Renters bolt their own grippers to this part, often and carelessly. It joins the robot's last gear to the gripper.

Datum: the gear's output face, on the tool axis.

1. Gear: 31 mm output with an 8 mm centring recess and six M4 threads on a 16.5 mm circle. The fixed case round it lies 2 mm further back.
2. Tool face: 12 mm ahead, to ISO 9409-1-40-4-M6. That means a 50 mm spigot, a 25 mm H7 recess, four M6 on a 40 mm circle and a 6 mm H7 pin hole. A gripper's pilot may be 6 mm long.
3. A fixed shroud surrounds it, with a 51 mm opening from 2 to 6 mm.
4. Load: 6 kg, centred 60 mm ahead and 40 mm to the side, and 12 N m peak about the axis.
5. A mark must show the zero position.
6. Coolant; 300 a year.

The M6 threads lie only 2 mm from the edge of the 50 mm spigot and are used again and again. That calls for strong steel, so the flange is turned from 42CrMo4 and blackened.

It is a disc 12 mm thick, from the tool face right back to the gear's face. It turns in the shroud's opening with 0.5 mm all round, and stays 2 mm clear of the fixed case.

The M6 threads are blind. Through open ones, a gripper screw that reaches more than 14 mm in from the tool face would strike the fixed case, and could jam the axis or wreck the gear. They are 7 mm deep, in holes drilled 9.5 mm deep. With the drill's point that makes 10.4 mm, which would pierce a 10 mm disc; here it leaves 1.6 mm of steel behind them.

A screw that reaches in more than 7 mm jams before it clamps and leaves the gripper loose, so the robot's manual must give that limit. The screws of the robot's own test weights reach in 9 mm. I ask the weights' designer to make the seats of the screw heads 4 mm deep instead of 7, which brings the reach down to 6 mm.

The gear's screws have to sit inside the 25 mm recess. I make that 9 mm deep and leave a 3 mm floor. Low M4 button heads on 0.5 mm lock washers take up 2.7 mm, so 6.3 mm remain for a gripper's 6 mm pilot. At 12 N m each of the six screws carries 12 / (6 × 0.00825) = 242 N.

A 7.97 mm spigot centres the flange on the gear. A 4 mm notch in the rim marks zero.

The model, in FreeCAD:

```python
"""Tool flange. z is the distance from the wrist centre: the gear's output face, the brief's datum, is at z = 88 and the tool face at z = 100."""

import math
import FreeCAD as App
import Part
from FreeCAD import Vector

FLANGE = 100  # wrist centre to the tool face
LEAD = 0.5
PITCH = {3: 0.5, 4: 0.7, 5: 0.8, 6: 1, 8: 1.25, 10: 1.5, 12: 1.75, 14: 2, 20: 1.5, 25: 1.5, 70: 2}
TAP_DRILL = {3: 2.5, 4: 3.3, 5: 4.2, 6: 5, 8: 6.8, 10: 8.5, 12: 10.2, 14: 12, 20: 18.5, 25: 23.5}
CLEARANCE = {3: 3.4, 4: 4.5, 5: 5.5, 6: 6.6, 8: 9, 10: 11, 14: 15.5, 16: 18}
MARK = 4  # width of the zero marks: at each joint's zero a gauge of this thickness enters a notch in both links
DRILL_POINT = 140  # carbide


def polar(r, angle):
    return r * math.cos(math.radians(angle)), r * math.sin(math.radians(angle))


def circle_of(count, d, start=0):
    return [polar(d / 2, start + k * 360 / count) for k in range(count)]


def spin(profile):
    """Revolves (diameter, height) corners about the z axis."""
    points = [Vector(d / 2, 0, z) for d, z in profile]
    face = Part.Face(Part.makePolygon(points + points[:1]))
    return face.revolve(Vector(0, 0, 0), Vector(0, 0, 1), 360)


def chamfered(*profile):
    """A turned profile of (diameter, height) corners; a third number is the corner's chamfer."""
    out = []
    for before, here, after in zip(profile[-1:] + profile[:-1], profile, profile[1:] + profile[:1]):
        if len(here) == 2:
            out.append(here)
            continue
        for other in (before, after):
            share = here[2] / math.hypot((other[0] - here[0]) / 2, other[1] - here[1])
            out.append((here[0] + (other[0] - here[0]) * share, here[1] + (other[1] - here[1]) * share))
    return out


def blind_holes(z, spots, d, depth, pilot, pilot_depth):
    """Cutters for holes down from z, each with the pointed end of its pilot drill."""
    point = pilot / 2 / math.tan(math.radians(DRILL_POINT / 2))
    tool = spin([(0, z), (0, z - pilot_depth - point), (pilot, z - pilot_depth), (pilot, z - depth), (d, z - depth), (d, z)])
    return [tool.translated(Vector(x, y, 0)) for x, y in spots]


def tapped(z, spots, m, depth):
    return blind_holes(z, spots, m, depth, TAP_DRILL[m], depth + 2.5 * PITCH[m])


def drilled(z, spots, d, depth):
    """Cutters for through holes down from z."""
    length = depth + 0.5
    return [Part.makeCylinder(d / 2, length, Vector(x, y, z - length)) for x, y in spots]


def reamed(z, spots, d, depth):
    return blind_holes(z, spots, d, depth, d - 0.2, depth + 0.5)


def notch(x, z, length, depth):
    """Cutter for a zero mark along x, with round ends centred on x and x + length."""
    r, bottom = MARK / 2, z - depth
    a, b = Vector(x, r, bottom), Vector(x, -r, bottom)
    c, d = Vector(x + length, -r, bottom), Vector(x + length, r, bottom)
    wire = Part.Wire([
        Part.Arc(a, Vector(x - r, 0, bottom), b).toShape(),
        Part.LineSegment(b, c).toShape(),
        Part.Arc(c, Vector(x + length + r, 0, bottom), d).toShape(),
        Part.LineSegment(d, a).toShape(),
    ])
    return Part.Face(wire).extrude(Vector(0, 0, depth + 1))


PLAY = 0.03
WAVE14_OUT_SPOTS = circle_of(6, 16.5)
J6_OUTPUT_X = 88
TOOL, TOOL_RECESS, TOOL_SPOTS = 50, 25, circle_of(4, 40, 45)  # ISO 9409-1-40-4-M6
TOOL_THREAD, TOOL_RECESS_DEPTH, TOOL_SPIGOT = 7, 9, 8  # blind threads keep the tool's screws off the gear's case; the recess leaves 6.3 over its screws for the tool's pilot
FLANGE_PROFILE = chamfered((0, J6_OUTPUT_X - 2), (TOOL_SPIGOT - PLAY, J6_OUTPUT_X - 2, 0.3), (TOOL_SPIGOT - PLAY, J6_OUTPUT_X),
                           (TOOL - 0.02, J6_OUTPUT_X, 0.3), (TOOL - 0.02, FLANGE, LEAD), (TOOL_RECESS, FLANGE, LEAD), (TOOL_RECESS, FLANGE - TOOL_RECESS_DEPTH), (0, FLANGE - TOOL_RECESS_DEPTH))
FLANGE_SCREW_HOLES = drilled(FLANGE - TOOL_RECESS_DEPTH, WAVE14_OUT_SPOTS, CLEARANCE[4], FLANGE - TOOL_RECESS_DEPTH - J6_OUTPUT_X)
TOOL_HOLES = tapped(FLANGE, TOOL_SPOTS, 6, TOOL_THREAD)
TOOL_DOWEL = reamed(FLANGE, [(0, 20)], 6, 6)
FLANGE_MARK = notch(TOOL / 2 - 1, FLANGE, 4, 4)

flange = spin(FLANGE_PROFILE)
for tool in FLANGE_SCREW_HOLES + TOOL_HOLES + TOOL_DOWEL + [FLANGE_MARK]:
    flange = flange.cut(tool)

result = flange
Part.show(result)
```
